Design the clear wall of a small navigation lamp that hangs under a drone's motor. It stands between a cap below and a hood above, whose faces are 25.5 mm apart. The cap's face is the datum. Both will be shaped to suit your bore and outside, but the outside may not pass 36 mm, as the hood's shade lies round it.

Inside, on the lamp's axis, stands a board 18 mm wide and 1.6 mm thick. Two M3 screws pass 12 mm either side of the axis and clamp the lamp together. A 2 mm lead enters from the arm's side, 13.5 mm above the cap.

It must pass light and stand sun, rain, propeller wash and the odd knock from gravel. We need 400 a year, four for each aircraft.

A plain round wall does all that is asked, so I look for clear tube before thinking of a mould. Polycarbonate takes a knock from gravel better than acrylic. The plain grade yellows and turns brittle in the sun, though, so the tube must be a clear UV-stabilised one. Tube of 34.925 mm outside with a 1.5 mm wall stays inside the 36 mm limit.

Its bore is 31.9 mm. The screws reach 13.5 mm from the axis, which leaves about 2.5 mm to the wall, and the board has more.

Each window is sawn 25.5 mm long with square ends, so the cap and the hood bear all round when the screws are drawn up. The only other feature is a 3 mm hole through one wall, 13.5 mm from the lower end. It passes the 2 mm lead with half a millimetre to spare on each side. Left open, that gap would let rain and propeller wash in to the board, so it is filled with neutral-cure silicone once the lead is through. The surface stays as the tube is supplied, since paint would stop the light.

The model, in build123d:

```python
"""Lamp window."""

from build123d import *

SEAT_Z = 5.5
SEAT_T = 4
LAMP_HOLE = 3
LAMP_LEAD_Z = -14
LAMP_H = 32
LAMP_CAP_T = 3
WINDOW_D, WINDOW_WALL = 34.925, 1.5
LAMP_FLOOR = 3.5
WINDOW_H = LAMP_H - LAMP_CAP_T - LAMP_FLOOR
WINDOW_LEAD_Z = LAMP_LEAD_Z - SEAT_Z + SEAT_T + LAMP_H - LAMP_CAP_T

with BuildPart() as window:
    with BuildSketch():
        Circle(WINDOW_D / 2)
        Circle(WINDOW_D / 2 - WINDOW_WALL, mode=Mode.SUBTRACT)
    extrude(amount=WINDOW_H)
    with Locations((-WINDOW_D / 2, 0, WINDOW_LEAD_Z)):
        Cylinder(LAMP_HOLE / 2, 6, rotation=(0, 90, 0), mode=Mode.SUBTRACT)

result = window.part
```
